- The removable end of a robot hand's thumb. It closes the bore through which the thumb's motor is fitted, and carries the rubber that grips.
- Datum: the thumb's bending pin; z toward the tip, x toward the thumb's gripping side.
- Thumb body: ends flat at z = 50, about 22 × 20 mm there, centred near x = −7. A peg, 5 × 8 mm and 9 mm high, stands on it at x = −1.5.
- A cross pin, 2.5 × 16 mm, goes through at x = −1.5, z = 54.5. It is knurled, as a plain pin would creep loose in nylon.
- Rubber skin: a thimble with a 1.5 mm wall, glued on from z = 58 upward. The finished thumb ends at z = 72 and should feel smooth at the skin's edge.
- Load: the drive slips at 1.5 N m, about 21 N at the end.
- Two a year.

The tip has to come off for the motor but never wobble in use. A socket of 5.3 × 8.3 mm takes the peg with 0.15 mm all round, so it slides on by hand. The cross pin is pressed into both, which takes out the play and carries the side load. Its hole is reamed to 2.47 mm for a press fit.

At the end, 21 N on a 22 mm lever gives under 0.5 N m at the seam. PA12 carries that, and sintering gives the rounded form without a tool.

From z = 50 to 58 the nylon is the outside of the thumb. Above that it steps in by 1.5 mm, the skin's wall, so rubber and nylon end flush. The core stops at z = 68, and the last 4 mm are rubber alone, which makes a soft end. The gripping side runs nearly straight, while the back slopes toward the end.

CAD program (build123d, mm):

```python
"""Thumb tip."""

import math
from types import SimpleNamespace as Sizes
from build123d import *

PRESS = 0.03
THUMB = Sizes(axis=(18, -24), z=85, arm=25, seam=50, skin=58, peg=(-1.5, 5, 8, 9), swing=8, flex=20, swings=(0, 90), flexes=(15, 80))
THUMB_ROWS = ((7.5, -7.5, 22, 19, 6), (25, -7.5, 24, 22, 9), (49, -7, 22, 20, 8.5), (61, -3, 17, 18, 7.5), (68, 0.5, 11, 14, 5), (72, 2, 5, 7, 2.3))
SKIN = 1.5
DOWN = (Align.CENTER, Align.CENTER, Align.MAX)


def facing(origin, z):
    return Location(Plane(origin, z_dir=z))


def rounded(plane, width, height, radius, at=(0, 0)):
    with BuildSketch(plane) as sketch:
        with Locations(at):
            RectangleRounded(width, height, radius)
    return sketch.sketch


def drill(places, d, depth):
    with Locations(*places):
        Cylinder(d / 2, depth, align=DOWN, mode=Mode.SUBTRACT)


def pivot(point, y):
    """A place on a pin across the fingers, at that face."""
    return facing((point[0], y, point[1]), (0, math.copysign(1, y), 0))


def digit_body(rows, inset=0):
    with BuildPart() as part:
        loft([rounded(Plane.XY.offset(z), t - 2 * inset, w - 2 * inset, r - inset, (x, 0)) for z, x, t, w, r in rows])
    return part.part


def under_skin(rows, start):
    add(digit_body(rows))
    split(bisect_by=Plane.XY.offset(start), keep=Keep.BOTTOM)
    add(digit_body(rows[:-1], SKIN))


THUMB_PEG = Pos(THUMB.peg[0], 0, THUMB.seam)
THUMB_PIN = (THUMB.peg[0], THUMB.seam + 4.5)

_, t, w, height = THUMB.peg
with BuildPart() as part:
    under_skin(THUMB_ROWS, THUMB.skin)
    split(bisect_by=Plane.XY.offset(THUMB.seam), keep=Keep.TOP)
    extrude(rounded(Plane(THUMB_PEG), t + 0.3, w + 0.3, 1.5), height + 0.3, mode=Mode.SUBTRACT)
    drill([pivot(THUMB_PIN, 12)], 2.5 - PRESS, 24)

result = part.part
```
